- Fixed stop at the end of a row of metal blocks, which a cylinder presses against it with 1.7 kN.
- It spans the 209 mm between a long anvil and the fixture's side wall. Datum: the shelf on which the blocks lie.
- Fixing: two M8 screws from each side, 45 and 75 mm above the shelf. They enter up to 18.5 mm, 12.5 mm behind the pressed face.
- Blocks are 56 to 90 mm high and up to 62 mm wide. They lie against the long anvil, so the load is off centre.
- The shelf rises and sinks next to it and mustn't touch.
- Yearly need: 60.

This is a short beam held at both ends. With a 62 mm wide block the force acts 31 mm from one end, so the bending moment is 1,683 x 31 x 178 / 209 = 44 N m. A section 92 mm high and 25 mm thick sees 44,000 / 9,583 = 4.6 MPa, which leaves it very stiff.

The thickness really comes from the end threads: M8 in the middle of 25 mm puts them at the required 12.5 mm, with 8.5 mm of metal either side. The height runs from 4 mm above the shelf, so the moving shelf stays clear, to 96 mm, which covers a 90 mm block.

6061-T6 plate is milled on both sides, which gives a flat face for the blocks, then tapped 20 mm deep in both ends and anodised. The holes lie on the plate's mid-plane, so either face can meet the row.

CAD program (OpenSCAD, mm):

```openscad
// End anvil.

$fn = 96;

eps = 0.01;

FIXTURE_W = 440;
FIXTURE_T = 25;
ANVIL_Z = [4, 96];
ANVIL_X = 14;
ANVIL_SCREWS_Z = [45, 75];
END_ANVIL_L = FIXTURE_W / 2 - FIXTURE_T + ANVIL_X;

M8 = 8;
M8_CORE = 6.8;
M8_PITCH = 1.25;
TAP_DEPTH = 20;

// A hole down from z = 0.
module drill(d, depth) {
    translate([0, 0, -depth])
        cylinder(d = d, h = depth + eps);
}

// A blind thread over its deeper core hole.
module tap(depth) {
    drill(M8, depth);
    drill(M8_CORE, depth + 3 * M8_PITCH);
}

// y is its height; z = 0 meets the workpieces.
module anvil(length) {
    difference() {
        translate([-length / 2, ANVIL_Z[0], 0])
            cube([length, ANVIL_Z[1] - ANVIL_Z[0], FIXTURE_T]);

        for (end = [-1, 1], y = ANVIL_SCREWS_Z)
            translate([end * length / 2, y, FIXTURE_T / 2])
                rotate([0, end * 90, 0])
                    tap(TAP_DEPTH);
    }
}

anvil(END_ANVIL_L);
```
